- Closes a slot beside a press table, through which an arm could reach moving parts. Four a year.
- The slot is 100 wide, between table edge and guard rail. Datum: the back rail's inner face.
- A level light field guards the slot's front part and ends 740 from the datum. Overlap it by at least 50.
- Two brackets, 80 wide, lie under the slot at 260 and 595 from the datum, each with an M8 thread on the slot's middle line. Over the one at 595 a gusset of the guard stands on the strip, with a foot 75 x 40, and shares the screw.
- No gap over 4 mm along the straight edges of table and rail.
- Somebody will lean on it: 250 N anywhere.

A flat strip on the two brackets is enough. At 96 wide it leaves 2 mm to the table and to the rail. At 800 long, starting 2 mm from the back rail, it overlaps the light field by 62.

Leaning decides the thickness. The strip sticks out furthest at the back, 218 mm beyond the bracket's edge. There 250 N bends it with 54.5 N m. In 5 mm S235 that gives 136 MPa and about 4 mm of sag at the tip. A 3 mm strip would reach 378 MPa and stay bent.

It is laser-cut with 3 mm corners and two 9 mm holes on the centre line, 335 apart, then blackened. M8 screws hold it, so it can't be lifted out without a tool.

CAD program (build123d, mm):

```python
"""Wing cover.

The constants are in the machine's axes, in which the back rail's inner face, the datum, lies on y = 730.
The strip is drawn about its own middle, 402 in front of the datum: y runs toward the back rail, and the underside lies on z = 0.
"""

from build123d import *

TABLE_X = 1160
PROFILE = 50
GUARD_X = 1285
GUARD_FRONT = -485
GUARD_BACK = 755
WING_MID = (GUARD_FRONT + GUARD_BACK) / 2
WING_BRACKET_Y = (-260, WING_MID, 470)
GUSSET_SCREWS = (50, 85)
WING_COVER_L, WING_COVER_T, WING_COVER_GAP = 800, 5, 2
WING_COVER_X, WING_COVER_Y = GUARD_X - PROFILE / 2 - GUSSET_SCREWS[0], GUARD_BACK - PROFILE / 2 - WING_COVER_GAP - WING_COVER_L / 2
WING_COVER_W = 2 * (WING_COVER_X - TABLE_X - WING_COVER_GAP)
CLEARANCE = {4: 4.5, 5: 5.5, 6: 6.6, 8: 9, 10: 11, 12: 13.5}
Z = Vector(0, 0, 1)
RISING = (Align.CENTER, Align.CENTER, Align.MIN)
CUT = Mode.SUBTRACT


def seat(origin, z_dir=Z, x_dir=None):
    return Plane(origin=origin, x_dir=x_dir, z_dir=z_dir).location


def studs(points, way, d, length, mode=Mode.ADD):
    """Round bosses that rise from the points along way."""
    with Locations(*[seat(p, way) for p in points]):
        Cylinder(d / 2, length, align=RISING, mode=mode)


def pierced(points, way, d, depth):
    """Plain holes that sink from the points, in a face that looks along way."""
    studs(points, -Vector(way), d, depth, CUT)


def card(width, height, radius, at=(0, 0), plane=Plane.XY):
    with BuildSketch(plane) as sketch:
        with Locations(at):
            RectangleRounded(width, height, radius)
    return sketch.sketch


with BuildPart() as cover:
    extrude(card(WING_COVER_W, WING_COVER_L, 3), WING_COVER_T)
    pierced([(0, y - WING_COVER_Y) for y in WING_BRACKET_Y[1:]], -Z, CLEARANCE[8], WING_COVER_T)

result = cover.part
```
